Design the piece that makes nose, belly and tail of a 35 kg wheeled robot; 40 a year, used in rain. Datum: floor under its centre, x left, y rear, z up, mm.

Flat side walls close it, outer faces x=±137. Belly underside z=62: M4 at x=±42/±75, y=±105/±153 and (±45,±83); M3 standoffs x=±85/±123, y=0/±86; M12 drains (0,±140).

Lid rim z=240, y=−127 to 154, M4 at (±78,141.5); lid tabs lie on a 45° brow, M3 at x=±93/±128, z=225.

Upright nose y=−180: M3 at x=−87/33/73, z=121/161; camera plug (51.5,131); lamp board 96×28 at (−29.5,141).

Upright tail y=188, z=98–176: 22 mm fittings x=−92/0/42, 16 mm x=−46, all z=150; 12 mm x=−109/−85, z=113; air pocket 43×64 at (98,137), M3 ±30 sideways. Above, leaning in 28°: 8 mm outlets x=−95 to −23, pitch 18, 34 up; 16 mm socket x=12, 32 up.

Every face named runs straight across the robot, so one folded strip can make them all, and the only long seams left to weld are those against the side walls. I use 1.5 mm 5052 aluminium, which welds well and folds at a radius equal to its thickness. It is laser-cut with its holes, given eight bends, and powder coated after welding.

Faces that lean 28° from upright join the belly to nose and tail at z = 98, so rubble meets a slanted face and not a square corner. The rim turns in by 9 mm as a seat for the lid's seal. That is too narrow for the M4 nuts at y = 141.5, so two ears 18 mm wide reach in to y = 135.

The air pocket gets eight slots of 32 × 3 mm. The lowest is level with the pocket's floor, so water runs out again.

The model, in CadQuery:

```python
"""Hull band."""

from math import cos, radians, sin, tan
import cadquery as cq

WHEELBASE = 258
AXLE_Y = WHEELBASE / 2
CLEAR = {2.5: 2.9, 3: 3.4, 4: 4.5, 5: 5.5, 6: 6.6}  # clearance holes
CLINCH = {3: (4.2, 6.3, 1.5), 4: (5.4, 7.9, 2), 5: (6.4, 8.7, 2)}  # shank, body, height
STANDOFF_D = {2.5: 4.2, 3: 4.2}
FLATS, FLAT_PLAY = {6.35: 5.6, 8: 7, 12: 10.8, 16: 14.5, 22: 20}, 0.2  # each panel fitting has two flats on its thread, and its hole keeps it from turning
SHEET, BEND_R = 1.5, 1.5
HALF_W, BELLY_Z, RIM_Z = 137, 62, 240
NOSE_Y, CHIN_Z, BROW_Z, BROW_ANGLE, RAKE = -180, 98, 187, 45, 28
TAIL_Y, TAIL_Z = 188, 176
FLANGE_W = 9
DRAINS_AT = [(0, -140), (0, 140)]
RIM_FRONT = NOSE_Y + (RIM_Z - BROW_Z) * tan(radians(BROW_ANGLE))
RIM_REAR = TAIL_Y - (RIM_Z - TAIL_Z) * tan(radians(RAKE))
CHIN_RUN = (CHIN_Z - BELLY_Z) * tan(radians(RAKE))
HULL_LINE = [(RIM_FRONT, RIM_Z), (NOSE_Y, BROW_Z), (NOSE_Y, CHIN_Z), (NOSE_Y + CHIN_RUN, BELLY_Z),
             (TAIL_Y - CHIN_RUN, BELLY_Z), (TAIL_Y, CHIN_Z), (TAIL_Y, TAIL_Z), (RIM_REAR, RIM_Z)]
OPENING_FRONT, OPENING_REAR = RIM_FRONT + FLANGE_W, RIM_REAR - FLANGE_W
LID_T = 2
LID_Z = 244
LID_FRONT = RIM_FRONT + (LID_Z - RIM_Z) * tan(radians(BROW_ANGLE)) - LID_T / cos(radians(BROW_ANGLE))
TAB_SCREW_X, TAB_SCREW_DOWN = (-128, -93, 93, 128), 25
LID_SCREWS = [(-78, 141.5), (78, 141.5)]
RIM_EAR_W = 18
RIM_EAR_TIP = 135
SADDLE_X, SADDLE_SCREW_Y = (42, 75), 24
PANEL_AT = (-7, 140)
EYE_AT = (-22.5, 1)
CAMERA_AT = (58.5, -9)
PANEL_SCREWS = [(x, y) for x in (-80, 40, 80) for y in (21, -19)]
PACK_STUDS = [(x, y) for x in (-45, 45) for y in (-83, 83)]
STOP_AT, MAIN_SWITCH_AT, CHARGE_AT, ETHERNET_AT = (0, 150), (92, 150), (46, 150), (-42, 150)
BRANCH_FUSES_AT = [(109, 113), (85, 113)]  # charge, logic
OUTLETS, USB_AT = [(95 - 18 * k, 34) for k in range(5)], (-12, 32)  # 12, 12, 5, 5 and 24 V
AIR_AT = (-98, 137)
AIR_SIZE = (43, 64, 18)
AIR_EARS = [(-30, 0), (30, 0)]
VENT = (32, 3)
VENT_PITCH = 7.5
VENT_COUNT = 8
VENTS = [(0, (VENT[1] - AIR_SIZE[1]) / 2 + VENT_PITCH * k) for k in range(VENT_COUNT)]  # the lowest is level with the pocket's floor, and drains it
DRIVER_X = 104
BOARDS = {
    "driver": (56, 182, 3, [(x, y) for x in (-19, 19) for y in (-86, 0, 86)]),
    "lamp": (96, 28, 3, [(x, y) for x in (-19, 19) for y in (-9.5, 9.5)]),
}
BELLY = cq.Plane((0, 0, BELLY_Z), (1, 0, 0), (0, 0, 1))
RIM = cq.Plane((0, 0, RIM_Z), (1, 0, 0), (0, 0, 1))
TAIL = cq.Plane((0, TAIL_Y, 0), (-1, 0, 0), (0, 1, 0))
BACK = cq.Plane((0, TAIL_Y, TAIL_Z), (-1, 0, 0), (0, cos(radians(RAKE)), sin(radians(RAKE))))
TAB = cq.Plane((0, LID_FRONT, LID_Z), (1, 0, 0), (0, -cos(radians(BROW_ANGLE)), sin(radians(BROW_ANGLE))))
PANEL = cq.Plane((PANEL_AT[0], NOSE_Y, PANEL_AT[1]), (1, 0, 0), (0, -1, 0))
AIR = cq.Plane((-AIR_AT[0], TAIL_Y, AIR_AT[1]), (-1, 0, 0), (0, 1, 0))
CORNERS = {"front left": (1, -1), "front right": (-1, -1), "rear left": (1, 1), "rear right": (-1, 1)}

TAB_SCREWS = [(x, -TAB_SCREW_DOWN) for x in TAB_SCREW_X]
SADDLE_HOLES = [(side * x, end * AXLE_Y + y) for side, end in CORNERS.values() for x in SADDLE_X for y in (-SADDLE_SCREW_Y, SADDLE_SCREW_Y)]
DRIVER_HOLES = [(side * (DRIVER_X + x), y) for side in (1, -1) for x, y in BOARDS["driver"][3]]


def flatted(plane, points, thread, play=0):
    """Panel fittings' threads, one sheet deep; with play, their holes."""
    flats = (
        cq.Workplane(plane)
        .pushPoints(points)
        .rect(FLATS[thread] + min(play, FLAT_PLAY), 2 * thread)
        .extrude(-SHEET)
    )
    return cq.Workplane(plane).pushPoints(points).circle((thread + play) / 2).extrude(-SHEET).intersect(flats)


# folded sheet, open between the rim's flanges
band = (
    cq.Workplane("YZ", origin=(-HALF_W, 0, 0))
    .polyline(HULL_LINE)
    .close()
    .extrude(2 * HALF_W)
    .edges("|X")
    .fillet(BEND_R + SHEET)
    .faces("|X")
    .shell(-SHEET)
)
opening = cq.Workplane("XY", origin=(0, OPENING_FRONT, RIM_Z - SHEET)).box(
    2 * HALF_W + 2, OPENING_REAR - OPENING_FRONT, 2 * SHEET, centered=(True, False, False)
)
band = band.cut(opening)

# ears for the lid's screws
ears = (
    cq.Workplane(RIM)
    .pushPoints([(x, (RIM_EAR_TIP + OPENING_REAR) / 2) for x, _ in LID_SCREWS])
    .rect(RIM_EAR_W, OPENING_REAR - RIM_EAR_TIP)
    .extrude(-SHEET)
    .edges("|Z and <Y")
    .fillet(4)
)
band = band.union(ears)

holes = [
    (CLINCH[3][0], cq.Workplane(TAB).workplane(offset=-LID_T), TAB_SCREWS),
    (CLINCH[3][0], cq.Workplane(PANEL), PANEL_SCREWS),
    (CLEAR[4], cq.Workplane(BELLY), SADDLE_HOLES),
    (STANDOFF_D[3], cq.Workplane(BELLY), DRIVER_HOLES),
    (4, cq.Workplane(BELLY), PACK_STUDS),
    (16, cq.Workplane(PANEL), [CAMERA_AT]),
    (12.2, cq.Workplane(BELLY), DRAINS_AT),
    (CLINCH[4][0], cq.Workplane(RIM), LID_SCREWS),
    (CLEAR[3], cq.Workplane(AIR), AIR_EARS),
]
for d, workplane, points in holes:
    band = band.cut(workplane.pushPoints(points).circle(d / 2).extrude(2 * SHEET, both=True))

fittings = [
    (22, TAIL, [STOP_AT, MAIN_SWITCH_AT, ETHERNET_AT]),
    (16, TAIL, [CHARGE_AT]),
    (16, BACK, [USB_AT]),
    (12, TAIL, BRANCH_FUSES_AT),
    (8, BACK, OUTLETS),
]
for size, plane, points in fittings:
    band = band.cut(flatted(plane, points, size, FLAT_PLAY))

# window for the lamp board
window = (
    cq.Workplane(PANEL)
    .center(*EYE_AT)
    .rect(BOARDS["lamp"][0] + 3, BOARDS["lamp"][1] + 3)
    .extrude(-SHEET)
    .edges("|Y")
    .fillet(3)
)
# vents of the air sensors
vents = cq.Workplane(AIR).pushPoints(VENTS).slot2D(*VENT).extrude(-SHEET)
band = band.cut(window).cut(vents)

result = band
```
